This is the upright of the elbow frame in a sack-lifting arm. It carries a pitching boom at its top and the boom's lift cylinder at its foot.

Heights are from the axis of the lower strut; "front" is toward the boom.
- Strut: 50 x 50 mm, entering from behind at 0. It is fitted last, from below, and held by an M12 cross bolt 12 mm behind the post's axis. A sleeve in the strut, 51.9 mm long, takes the bolt's clamping.
- Upper member: 60 x 60 mm, welded behind, from 285 to 345.
- Tie: 50 x 50 mm, rising at 26°, its axis meeting the back at 544.
- Cap: a 3 mm plate with the tube's outline, welded on top.
- Boom pivot: at 540, 100 mm in front of the axis, between plates on the post's sides.
- Cylinder pin: at -11, 152 mm in front, on lugs welded to the front.
- Loads: 3.6 kN forward at the pivot and backward at the cylinder pin; 9.3 kN forward from the strut; up to 345 N m from the lugs.
- 300 a year.

The pivot's force meets the post almost level with the tie, which takes it straight on. At the foot the strut pushes forward with 9.3 kN, and the cylinder balances only 3.6 kN of that. The rest bends the post most just under the upper member, with about 1.4 kN m. A square tube 60 x 60 x 4 in S355 has about 15,000 mm³, so that is some 93 MPa in the full section. The lugs' 345 N m bring at most about 50 MPa where the strut's notch opens the back. It is as wide as the upper member, and its flat sides take the pivot's plates.

The tube is sawn to 605 mm, from 35 mm below the strut's axis to 30 mm above the pivot, at 570. That gives the tie its landing but for the top 2 mm, which lie on the cap's edge.

The strut comes from below, so its opening is a notch that runs out at the foot: 51 mm wide, 60.5 mm high, with 4.5 mm corners. Only the back wall is milled away. The front wall stays whole behind the lugs.

Inside, the tube is 52 mm wide, and the strut's sleeve fills that to 0.1 mm, so the bolt cannot crush the walls. Its 12.2 mm hole is drilled after welding, in a jig.

CAD program (CadQuery, mm):

```python
"""Post. Lies along x from its foot, its back toward +z; the strut enters by the notch, with its axis at x = 35.

The constants give heights from the floor, and POST_X and STRUT_BOLT_X from the elbow's axis.
"""

import cadquery as cq

FRAME_TUBE_W, FRAME_TUBE_H, FRAME_TUBE_WALL = 60, 60, 4
TUBE_W = 50
CORNER = 1.5  # a hollow section's outer radius, in walls
CLOSE_HOLE = 12.2
POST_X, POST_LOW, POST_TOP = 460, 2040, 2645
STRUT_Z = 2075
STRUT_BOLT_X = 448
NOTCH_W, NOTCH_R = TUBE_W + 1, 4.5
NOTCH_H = STRUT_Z + NOTCH_W / 2 - POST_LOW


def box_section(w, h, wall, length):
    outer = cq.Workplane("YZ").rect(w, h).extrude(length).edges("|X").fillet(CORNER * wall)
    inner = (
        cq.Workplane("YZ")
        .rect(w - 2 * wall, h - 2 * wall)
        .extrude(length)
        .edges("|X")
        .fillet((CORNER - 1) * wall)
    )
    return outer.cut(inner)


notch = (
    cq.Workplane("XY")
    .rect(2 * NOTCH_H, NOTCH_W)
    .extrude(FRAME_TUBE_H)
    .edges("|Z")
    .fillet(NOTCH_R)
)
bolt_hole = (
    cq.Workplane("XZ", origin=(STRUT_Z - POST_LOW, 0, POST_X - STRUT_BOLT_X))
    .circle(CLOSE_HOLE / 2)
    .extrude(FRAME_TUBE_W, both=True)
)

post = (
    box_section(FRAME_TUBE_W, FRAME_TUBE_H, FRAME_TUBE_WALL, POST_TOP - POST_LOW)
    .cut(notch)
    .cut(bolt_hole)
)

result = post
```
